This plate closes the idle end of a robot vacuum's floating brush unit and carries one of its two pivots. Take the brush axis as datum, y to the rear, z up, x outward from the end face of the ABS hood.

The hood is an arch of 22.2 mm outer radius, open below z -12.5, with 1.7 mm pilot holes at y ±25.6, z -9.2. The brush's bearing sits in a round block: 14 mm diameter outward from x 0, with a 17 mm flange inside. With the guard below removed, the block must drop out downward. The unit swings from -3 to 7 degrees in a chassis saddle for a 5 mm pin at y -49, z 5, x 3.4 to 7.4. Chassis posts stop it from below: at y -37.5, top z -0.7, and at y -63, top z -1.7. A jammed brush pulls with 10 N. Dusty; 30,000 a year.

A flat ABS moulding does it, 2.4 mm thick. It covers the arch and widens at the foot to take two screws.

The bearing block needs a seat that is closed above and open below. I cut a slot with a 7.1 mm radius round the axis, 0.1 mm clear of the block, and let it widen downward so that the roller falls free once the guard is off.

From the arch an arm runs forward past the pivot and ends in a tail. It is 10 mm high, so its lower edge lies 5 mm under the pivot, and the two posts then stop it at -3 and 7 degrees. The pivot pin is moulded on: 4.9 mm in diameter and 5.2 mm long, so it passes right through the saddle. A 2 mm core from the back keeps the pin from sinking. With all 10 N in the middle of the saddle, 3 mm out, it bends at under 3 MPa.

The part in CadQuery (millimetres):

```python
"""Brush end plate. The origin lies on the brush's axis in the middle of the hood, so the hood's end face is at x = 76."""

import math
import cadquery as cq

WALL = 2.4
THIN = 2
DRAFT = 0.6
SMALL = dict(head=4.2, clear=2.5)  # ST2.2 thread former
BRUSH_HALF = 76
BRUSH_PIVOT = (49, 5)
BRUSH_ARCH, BRUSH_SILL, BRUSH_LUG, BRUSH_FLANGE = 20.2, -12.5, (25.6, -9.2), 28.6
FLOAT_ARM_R = 5
FLOAT_TAIL = 14
FLOAT_PIN = 5
BEARING_BLOCK_D = 14


def polar(r, angle, centre=(0, 0)):
    return centre[0] + r * math.cos(math.radians(angle)), centre[1] + r * math.sin(math.radians(angle))


def both(spots):
    """Each spot, and its mirror image on the other side of the middle."""
    return [(side * spot[0], *spot[1:]) for side in (1, -1) for spot in spots]


def side_view(x):
    """Sketch in (y, z), heights along x."""
    return cq.Workplane("YZ", origin=(x, 0, 0))


def belt(back, front):
    """A plate with the outline of a belt round two circles (x, y, r)."""
    (x0, y0, r0), (x1, y1, r1) = back, front
    way = math.degrees(math.atan2(y1 - y0, x1 - x0))
    spread = math.degrees(math.acos((r0 - r1) / math.hypot(x1 - x0, y1 - y0)))
    return (
        side_view(BRUSH_HALF)
        .moveTo(*polar(r0, way + spread, (x0, y0)))
        .threePointArc(polar(r0, way + 180, (x0, y0)), polar(r0, way - spread, (x0, y0)))
        .lineTo(*polar(r1, way - spread, (x1, y1)))
        .threePointArc(polar(r1, way, (x1, y1)), polar(r1, way + spread, (x1, y1)))
        .close()
        .extrude(WALL)
    )


BRUSH_LUGS, BRUSH_TRUNNION = both([BRUSH_LUG]), (-BRUSH_PIVOT[0], BRUSH_PIVOT[1])
TRUNNION_L = 5.2
FACE = BRUSH_HALF + WALL

arch = belt((0, 0, BRUSH_ARCH + THIN), (0, -40, BRUSH_ARCH + THIN + 0.5)).intersect(
    side_view(BRUSH_HALF).center(0, (BRUSH_SILL + 40) / 2).rect(80, 40 - BRUSH_SILL).extrude(WALL)
)
flange = (
    side_view(BRUSH_HALF)
    .center(0, BRUSH_SILL + 6.6 / 2)
    .rect(2 * BRUSH_FLANGE, 6.6)
    .extrude(WALL)
    .edges("|X")
    .fillet(2)
)
# The trailing arm of a floating unit, with a tail that limits its lift.
float_arm = belt(
    (BRUSH_TRUNNION[0] - FLOAT_TAIL, BRUSH_TRUNNION[1], FLOAT_ARM_R),
    (-15, BRUSH_TRUNNION[1], FLOAT_ARM_R),
)
slot = belt((0, 0, BEARING_BLOCK_D / 2 + 0.1), (0, 2 * BRUSH_SILL, BEARING_BLOCK_D / 2 + 0.8))  # with the guard off, the roller drops out of it
end = arch.union(flange).union(float_arm).cut(slot)

# A pivot pin on the plate's face, cored from its back.
pin = side_view(FACE).pushPoints([BRUSH_TRUNNION]).circle((FLOAT_PIN - 0.1) / 2).extrude(TRUNNION_L, taper=DRAFT)
core = side_view(BRUSH_HALF).pushPoints([BRUSH_TRUNNION]).circle(2 / 2).extrude(TRUNNION_L, taper=DRAFT)
end = end.union(pin).cut(core)

# Holes for small screws, spot-faced so that two diameters of thread stand out at the back.
holes = side_view(BRUSH_HALF).pushPoints(BRUSH_LUGS).circle(SMALL["clear"] / 2).extrude(WALL)
spot_faces = (
    side_view(FACE)
    .pushPoints(BRUSH_LUGS)
    .circle((SMALL["head"] + 0.4) / 2)
    .extrude(THIN - WALL, taper=DRAFT)
)
end = end.cut(holes).cut(spot_faces)

result = end
```
